Users of a hand bar bender lengthen its lever by drawing out this sliding part, which runs in a steel tube with a 26 mm bore and 430 mm of depth. An upright 6 mm clevis pin crosses that tube 22 mm inside its mouth and locks the slide in two positions. Measured from the mouth, the handle must end at 185 mm pushed in, with 3 mm left free at the bottom of the bore, and at 474 mm drawn out; the last 4 mm are the end wall of a rubber grip with a 24 mm bore. A level heave of 400 N acts 423 mm from the mouth, the part is drawn out and pushed in often in a damp shop, and the yearly need is 3,000.

A 25 mm tube slides in the 26 mm bore and stretches the grip by 1 mm, which holds it on. Its length follows from the pushed-in position: 427 mm inside plus 181 mm outside, 608 mm in all.

The heave bends it most at the mouth: 400 × 423 / 906 mm³ = 187 N/mm² with a 2.5 mm wall. S355 leaves nearly half its yield in hand. Zinc plating suits a sliding surface that paint would soon leave.

The two 6.5 mm lock holes lie 405 and 116 mm from the hidden end, 289 mm apart, which is the draw. At full draw 138 mm of tube is still inside, over five diameters, so the handle stays steady. The holes run upright and the pull is level, so they take little from the bending strength. The tube is sawn and drilled, with no other shaping.

The part in CadQuery (millimetres):

```python
"""Inner tube."""

import cadquery as cq

STRAP_T = 10
FIRST_HOLE, HOLE_PITCH = 38.1, 22.2
FORK_GAP, FORK_BOW = 56, 176
OUTER_L = 430
INNER_D, INNER_OUT = 25, 185  # how far it stands out when pushed in
INNER_WALL, INNER_GAP = 2.5, 3  # pinned, it stands clear of the fork's bow
HANDLE_REACH = 1118  # 44 inches drawn out, from the fork's end hole
CLEVIS_HOLE, CLEVIS_BACK = 6.5, 22
GRIP_END_T = 4
FRAME_HOLES = [0] + [FIRST_HOLE + i * HOLE_PITCH for i in range(5)]
FORK_HOLES = FRAME_HOLES + [FRAME_HOLES[-1] + HOLE_PITCH]
FORK_H = FORK_GAP + 2 * STRAP_T
PIVOT_AT = FORK_HOLES[3]
BOW_Y = PIVOT_AT - FORK_BOW - FORK_H / 2
MOUTH_Y = BOW_Y - OUTER_L
END_Y = MOUTH_Y - INNER_OUT
INNER_L = OUTER_L - INNER_GAP + INNER_OUT - GRIP_END_T
DRAW_OUT = HANDLE_REACH - (PIVOT_AT - END_Y)
LOCK_HOLES = [OUTER_L - INNER_GAP - CLEVIS_BACK - out for out in (0, DRAW_OUT)]  # from the inner tube's hidden end

tube = (
    cq.Workplane("YZ")
    .circle(INNER_D / 2)
    .circle(INNER_D / 2 - INNER_WALL)
    .extrude(INNER_L)
)
lock_holes = (
    cq.Workplane("XY")
    .pushPoints([(x, 0) for x in LOCK_HOLES])
    .circle(CLEVIS_HOLE / 2)
    .extrude(INNER_D, both=True)
)

result = tube.cut(lock_holes)
```
